This beam joins the front and rear frames of a spraying drone on its left side. Datum: rear end, lower inner edge; x forward, y outward, z up (mm).

- Front frame lies on top, z 35: M4 at x 317, 384, 402, in rows y 7 and 19.
- Rear frame lies underneath, z 0: M4 at x 6, 23, 95, same rows.
- Battery guide on top: M4 at x 33 and 97, y 10.
- Leg sockets on the outer face, which leans in 9° from y 32.1 at z 0: M4 square to it at x 80.5, 117.5, 254.5, 291.5, z 15.4.
- Two 10.6 mm harnesses and a thin signal loom run inside. They enter from above at x 324 to 377 and leave below at x 32 to 86, through openings 19 wide at y 12, which rubber grommets line. Rubber plugs shut the rail's ends.
- A 16 litre tank slides past the inner face, and its head rests on top between x 122 and 304.
- Bending: 105 N m at mid-length, 80 N m at the openings.
- Outdoors, in spray. 10,000 a year.

The rail has to be a beam, a cable duct and a screw strip at once, and its section is the same from end to end. That suits an extrusion in 6063-T6, sawn to 408 mm, then slotted, drilled and tapped.

Top and bottom walls are 6 mm: they carry the bending and give an M4 thread one and a half diameters of depth. The inner wall is only 2 mm. The outer wall is 2.2 mm but thickens to 5.5 mm in a rib along the row of leg screws, and it leans 9° so that the sockets sit flat.

The weakest section is at a cable slot, where 19 mm of one 6 mm wall is gone. About 1,800 mm³ of section modulus is left, so 80 N m gives 44 MPa, before counting any help from the frame lapped over it. The slots have 6 mm corner radii.

The model, in build123d:

```python
"""Left rail, drawn in the drone's own axes: the brief's datum lies at x -205, y 124, z 523."""

import math
from collections import namedtuple
from build123d import *

Drilled = namedtuple("Drilled", "at along d depth kind", defaults=["plain"])  # kind: plain, ream, tap, blind tap
UP, DOWN = (0, 0, 1), (0, 0, -1)
BOTH = (1, -1)
PITCH = {3: 0.5, 4: 0.7, 5: 0.8, 6: 1.0}
RAIL_X, RAIL_Z, RAIL_IN, RAIL_WALL = (-205, 203), (523, 558), 124, 6
RAIL_ROWS = (131, 143)
RAIL_SLOT_WIDE = 19
FRONT_LAP, FRONT_SLOT, REAR_LAP, REAR_SLOT = (112, 179, 197), (118.5, 172.5), (-199, -182, -110), (-173, -119)  # at each end of a rail, two pairs of screws straddle the frame's cross rib
GEAR_X = -19
LEG_HALF = 87
SKID_Y = 250
SPLAY = 9
PAD_D = 26
LEG_TOP = 551
SOCKET_LONG = 34
SOCKET_OFF = 13
SOCKET_BOLT = 18.5
SKID_Z = PAD_D / 2
BATTERY_X = (-179, -101)
BATTERY_MID = sum(BATTERY_X) / 2
GUIDE_BOLT = (32, 134)


def slope(degrees):
    return math.tan(math.radians(degrees))


def outline(corners, z=0.0, inset=0.0):
    """A face from anticlockwise corners (x, y, radius), drawn in by inset: one figure, or one for the side after each corner."""
    count = len(corners)
    insets = inset if isinstance(inset, list) else [inset] * count
    ways = [(Vector(b[:2]) - Vector(a[:2])).normalized() for a, b in zip(corners, corners[1:] + corners[:1])]
    turns = []
    for k, (x, y, radius) in enumerate(corners):
        a, b = ways[k - 1], ways[k]
        sine = a.cross(b).Z
        tip = Vector(x, y, z) + (b * insets[k - 1] - a * insets[k]) / sine
        half = abs(math.atan2(sine, a.dot(b))) / 2
        radius = radius and max(radius - math.copysign(1, sine) * min(insets[k - 1], insets[k]), 0.4)
        reach = radius * math.tan(half)
        turns.append((tip - a * reach, tip + (b - a).normalized() * (radius / math.cos(half) - radius), tip + b * reach) if radius else (tip,))
    edges = []
    for turn, following in zip(turns, turns[1:] + turns[:1]):
        if len(turn) == 3:
            edges.append(Edge.make_three_point_arc(*turn))
        edges.append(Edge.make_line(turn[-1], following[0]))
    return Face(Wire(edges))


def oblong(x0, x1, y0, y1, radius=0.0):
    return [(x0, y0, radius), (x1, y0, radius), (x1, y1, radius), (x0, y1, radius)]


def rod(a, b, d):
    a, b = Vector(a), Vector(b)
    return Solid.make_cylinder(d / 2, (b - a).length, Plane(a, z_dir=b - a))


def bores(holes):
    """What drills and taps take away."""
    cuts = []
    for hole in holes:
        at, way = Vector(hole.at), Vector(hole.along)
        cuts.append(rod(at, at + way * hole.depth, hole.d))
        if hole.kind == "blind tap":
            cuts.append(rod(at + way * hole.depth, at + way * (hole.depth + 2 * PITCH[hole.d]), hole.d - PITCH[hole.d]))
    return cuts


def spot(place, x=0.0, y=0.0, z=0.0):
    return [round(v, 3) for v in (place * Pos(x, y, z)).position]


def way(place, x=0.0, y=0.0, z=0.0):
    return [round(v, 6) for v in (place * Pos(x, y, z)).position - place.position]


def gear_place(side):
    """The plane of one skid and its legs: origin on the skid's axis, z up the legs, y outward."""
    return Pos(GEAR_X, side * SKID_Y, SKID_Z) * Rot(0, 0, 90 - 90 * side) * Rot(SPLAY, 0, 0)


def rail_face(z):
    """The rail's outer face leans with the legs."""
    return SKID_Y - SOCKET_OFF / math.cos(math.radians(SPLAY)) - (z - SKID_Z) * slope(SPLAY)


SOCKET_UP = LEG_TOP - SOCKET_LONG / 2
RAIL_MID = sum(RAIL_ROWS) / 2
SLOT_Y = RAIL_MID - 1


def rail_section(side):
    """Outside and inside of the extrusion, as (y, z)."""
    low, high = RAIL_Z
    outer = [(RAIL_IN, low, 1.5), (rail_face(low), low, 1.5), (rail_face(high), high, 1.5), (RAIL_IN, high, 1.5)]
    low, high = low + RAIL_WALL, high - RAIL_WALL
    bolt = spot(gear_place(1), 0, -SOCKET_OFF - 3, SOCKET_UP)[2]  # the outer wall has a rib for the legs' screws
    wall = [(low, 2.2), (bolt - 5.5, 2.2), (bolt - 4, 5.5), (bolt + 4, 5.5), (bolt + 5.5, 2.2), (high, 2.2)]
    inner = [(RAIL_IN + 2, low, 1), *[(rail_face(z) - thick, z, 1) for z, thick in wall], (RAIL_IN + 2, high, 1)]
    return [outline([(side * y, z, r) for y, z, r in loop][::side]) for loop in (outer, inner)]


def rail_slot(span, side):
    middle = side * SLOT_Y
    return oblong(*span, middle - RAIL_SLOT_WIDE / 2, middle + RAIL_SLOT_WIDE / 2, 6)


def rail_holes(side):
    return [*[Drilled((x, side * y, RAIL_Z[1]), DOWN, 4, RAIL_WALL + 0.3, "tap") for x in FRONT_LAP for y in RAIL_ROWS],
            *[Drilled((x, side * y, RAIL_Z[0]), UP, 4, RAIL_WALL, "tap") for x in REAR_LAP for y in RAIL_ROWS],
            *[Drilled((BATTERY_MID + s * GUIDE_BOLT[0], side * GUIDE_BOLT[1], RAIL_Z[1]), DOWN, 4, RAIL_WALL, "tap") for s in BOTH],
            *[Drilled(spot(gear_place(side), a * LEG_HALF + b * SOCKET_BOLT, -SOCKET_OFF + 0.01, SOCKET_UP), way(gear_place(side), y=-1), 4, 5.6, "tap") for a in BOTH for b in BOTH]]


side = 1

outer, inner = (Plane.YZ.offset(RAIL_X[0]) * face for face in rail_section(side))
with BuildPart() as rail:
    extrude(outer, RAIL_X[1] - RAIL_X[0], dir=(1, 0, 0))
    extrude(inner, RAIL_X[1] - RAIL_X[0], dir=(1, 0, 0), mode=Mode.SUBTRACT)
    extrude(outline(rail_slot(FRONT_SLOT, side), RAIL_Z[1]), -RAIL_WALL - 1, mode=Mode.SUBTRACT)
    extrude(outline(rail_slot(REAR_SLOT, side), RAIL_Z[0]), RAIL_WALL + 1, mode=Mode.SUBTRACT)
    add(bores(rail_holes(side)), mode=Mode.SUBTRACT)

result = rail.part
```
